- Sets the distance between a motor's rear bearing and the resolver rotor behind it, and passes the clamping force of an M8 x 1 nut.
- Datum: the bearing's rear face. The resolver rotor's front face must lie 5.7 mm behind it.
- Bearing inner ring: 10 mm bore, 15.1 mm outside; the part must not touch anything beyond it.
- Resolver rotor: 9.5 mm bore, 19.6 mm outside.
- Shaft: 10.004 mm for the first 1 mm, then tapering to 9.48 mm. Its thinnest clamped section is a 6.5 mm neck.
- Fixed parts around it leave a 21 mm hole.
- Turns at 4,000 rpm, dry, about 100 °C.
- 1,000 a year.

A plain ring does this job, turned complete from 303 stainless bar, which cuts freely and needs no coating that would alter its length.

The length is 5.7 mm, as the two faces demand. The 10.1 mm bore slides over the 10.004 mm seat with about 0.05 mm a side, so the ring stays nearly central.

The outside is 13.5 mm. That keeps it 0.8 mm inside the edge of the bearing's inner ring, clear of the shield and outer ring, and well away from the fixed parts.

After its 0.3 mm chamfers, each end face still has π/4 x (12.9² - 10.7²) = 41 mm². The shaft's 6.5 mm neck has 33 mm², so the mean stress in the ring's faces stays below that in the neck, however tight the nut.

The model, in build123d:

```python
"""Resolver spacer."""

from build123d import *

EDGE_BREAK = 0.3
FLANGE_T = 10
HOUSING_L = 73.5
CARRIER_T = 5
HOUSING_AT = FLANGE_T
CARRIER_AT = HOUSING_AT + HOUSING_L
REAR_AT = CARRIER_AT + CARRIER_T
REAR_SPIGOT_L = 6.5
REAR_BEARING, REAR_BEARING_AT = (10, 26, 8, 15.1), 82  # ISO 15 size 6000
WAVE_AT = REAR_BEARING_AT + REAR_BEARING[2]
HUB_L = 4.5
CARRIER_BACK_AT = REAR_AT + REAR_SPIGOT_L + HUB_L
RESOLVER_LAND = 4
CLAMP_NIP = 0.2  # the land, a rim at the front of the resolver's stator (within 0.1), stands this far out of its seat in the bearing carrier (within 0.02), so that the stator's own clamps always bear on it
RESOLVER_AT = CARRIER_BACK_AT + CLAMP_NIP - RESOLVER_LAND
SPACER_D, SPACER_BORE, SPACER_L = 13.5, 10.1, RESOLVER_AT - WAVE_AT
UP = (Align.CENTER, Align.CENTER, Align.MIN)
outside = SPACER_D
inside = SPACER_BORE
length = SPACER_L

with BuildPart() as ring:
    Cylinder(outside / 2, length, align=UP)
    Hole(inside / 2)
    chamfer(ring.edges().filter_by(GeomType.CIRCLE), EDGE_BREAK)

result = ring.part
```
